Under a laser welding head hangs a cartridge with a protective glass, which operators change by hand. This ring is its lower half. Datum: the beam axis and the end face of the head's collar, z up, mm.
1. Collar: 144 outside, 126 bore; M4 threads on radius 67 at 67.5° and every 90° on. Knurled screws, 12 long under the head, need 6 of thread.
2. Glass: 116 across, from z 2 to 5. Below it lies a sponge ring, 112 to 117.6 across, to be squeezed to 0.85; closing both of the glass's sponge rings takes about 100 N.
3. Upper half: bore 118, foot at z 0, M2 threads on radius 61 at 30°, 150° and 270°, for screws 8 long.
4. Light fills 110 at the glass and leaves at up to 20° from the axis.
5. Hot spatter from below. 200 a year.

Everything except seven screw holes is round, so the ring is turned from 6061 and drilled.

It is 6 mm thick, which leaves the knurled screws the 6 mm of thread they need. A land 117.9 mm across rises 1.15 mm into the upper half's bore. It centres the two halves, and its top face squeezes the sponge to 0.85 mm. The land starts at 111 mm while the sponge starts at 112, so 0.5 mm of metal shades the sponge from the light.

The bore is one cone, from 111 mm at the land's top to 116.4 mm at the ring's foot, because the light spreads from the glass on. At the collar's end face, 2 mm below the glass, it can already be 110 + 2 × 2 × tan 20° = 111.5 mm across. A bore that stayed at 110 mm down to there would stand up to 0.7 mm in the laser light, which would heat it. At the two ends of the cone the light is at most 110.6 and 115.8 mm across, which leaves 0.2 and 0.3 mm a side. The ring can sit up to 0.15 mm off the axis, by its play in the upper half and that half's play in the collar, and still clears the light. Between the cone's foot and the sunk M2 heads 0.65 mm of metal remains. The M2 heads are sunk 2.2 mm, out of the way of hands, and the screws still reach 4.2 mm into the upper half. Their sockets face the spatter, so they must be picked clean before the key goes in.

CAD program (FreeCAD, mm):

```python
"""Window ring, the lower half of the protective glass's quick-change cartridge.

The collar's end face, z 0 in the brief, lies at z = -44 here.
"""

import math

import FreeCAD as App
import Part
from FreeCAD import Vector


def polar(radius, angle):
    return (radius * math.cos(math.radians(angle)), radius * math.sin(math.radians(angle)))


def circle_of(radius, count, first=0):
    return [polar(radius, first + 360 * k / count) for k in range(count)]


CLEARANCE = {2: 2.4, 2.5: 2.9, 3: 3.4, 4: 4.5, 5: 5.5, 6: 6.6, 8: 9}
COUNTERBORE = {2: 4.3, 2.5: 5, 3: 6, 4: 8, 5: 9.5, 6: 11, 8: 14.5}
LEAD_IN = 0.5
COLLAR_D = 144
COLLAR_END = -44
RING_END = -50
RING_BORE, RING_MOUTH = 111, 116.4  # ends of one cone, which clears the light as it spreads from the glass
OUTER_WINDOW_Z = -42
WINDOW_SEAT = 118
SEAL_GAP = 0.85
KNOBS, KEEPER_SCREWS = circle_of(67, 4, 67.5), circle_of(61, 3, 30)


def under(z, spots):
    return [Vector(x, y, z) for x, y in spots]


def hole(places, d, depth):
    """A through hole, or one with a flat floor."""
    return [Part.makeCylinder(d / 2, depth, p) for p in places]


def counterbored(places, m, sink, through):
    return hole(places, CLEARANCE[m], through) + hole(places, COUNTERBORE[m], sink)


def half_section(*corners):
    """The face of a turned piece: corners of diameter, height and, if it is broken, chamfer."""
    points, plain = [], [Vector(c[0] / 2, 0, c[1]) for c in corners]
    for k, (corner, p) in enumerate(zip(corners, plain)):
        neighbours = plain[k - 1], plain[(k + 1) % len(plain)]
        points += [p + (q - p).normalize() * corner[2] for q in neighbours] if len(corner) > 2 else [p]
    return Part.Face(Part.makePolygon(points + points[:1]))


seat = OUTER_WINDOW_Z - SEAL_GAP
section = half_section((COLLAR_D, RING_END, LEAD_IN), (COLLAR_D, COLLAR_END, 0.3), (WINDOW_SEAT - 0.1, COLLAR_END), (WINDOW_SEAT - 0.1, seat, 0.3),
                       (RING_BORE, seat), (RING_MOUTH, RING_END))
ring = section.revolve(Vector(0, 0, 0), Vector(0, 0, 1), 360)
holes = hole(under(RING_END, KNOBS), CLEARANCE[4], COLLAR_END - RING_END)
holes += counterbored(under(RING_END, KEEPER_SCREWS), 2, 2.2, COLLAR_END - RING_END)
for tool in holes:
    ring = ring.cut(tool)

result = ring.removeSplitter()
Part.show(result)
```
